Bottles ride on three narrow belts, and the belts slide on steel strips. We need the cross member under those strips, 120 a year. It joins two side plates whose inner faces are 314 mm apart. The strips rest on its top, 81 mm apart with the middle one at the centre. Three upright lane guides, 4 mm thick, reach down between the belts to 10 mm below the strips' undersides. They stand at −121.5, −40.5 and +40.5 mm from the centre and must be held in line there. Returning belts pass 111 mm below the top. The worst-placed member carries 26.5 kg of bottles. Drink gets spilled here.

The load is 26.5 kg, or 260 N, over 314 mm. A plate standing on edge carries that with little material, and slots can be cut in its top edge where the lane guides come down.

The plate is 5 mm thick and 40 mm high, well clear of the returning belts. Three slots, 4.5 mm wide and 10 mm deep, take the 4 mm guides with 0.5 mm of play and set the lane pitch.

At a slot only 30 mm of height remains. Even with the whole load at mid-span, bending is 20 N m and the stress there 27 MPa.

Laser cutting makes outline and slots in one pass, so the lanes repeat from bar to bar without a jig. Stainless 304 needs no paint under the spills.

The model, in CadQuery:

```python
"""Table bed bar."""

import cadquery as cq


def row(count, pitch):
    return [(k - (count - 1) / 2) * pitch for k in range(count)]


LANE = 81
CONVEYORS = {"Table": (-415, 160, 1010, 1150)}
SIDE_T = 3
COMB, COMB_SLOT = (40, 5), (4.5, 10)  # the table's bed bars hold the lane guides from below
LANE_XS = row(4, LANE)[:3]


def between_sides(conveyor):
    return 2 * (CONVEYORS[conveyor][1] - SIDE_T)


def make_bed_comb():
    """The lane guides stand in its slots."""
    (height, t), (slot, depth) = COMB, COMB_SLOT
    slots = (
        cq.Workplane("XZ")
        .pushPoints([(x, -depth / 2) for x in LANE_XS])
        .rect(slot, depth)
        .extrude(t / 2, both=True)
    )
    return (
        cq.Workplane("XZ")
        .center(0, -height / 2)
        .rect(between_sides("Table"), height)
        .extrude(t / 2, both=True)
        .cut(slots)
    )


result = make_bed_comb()
```
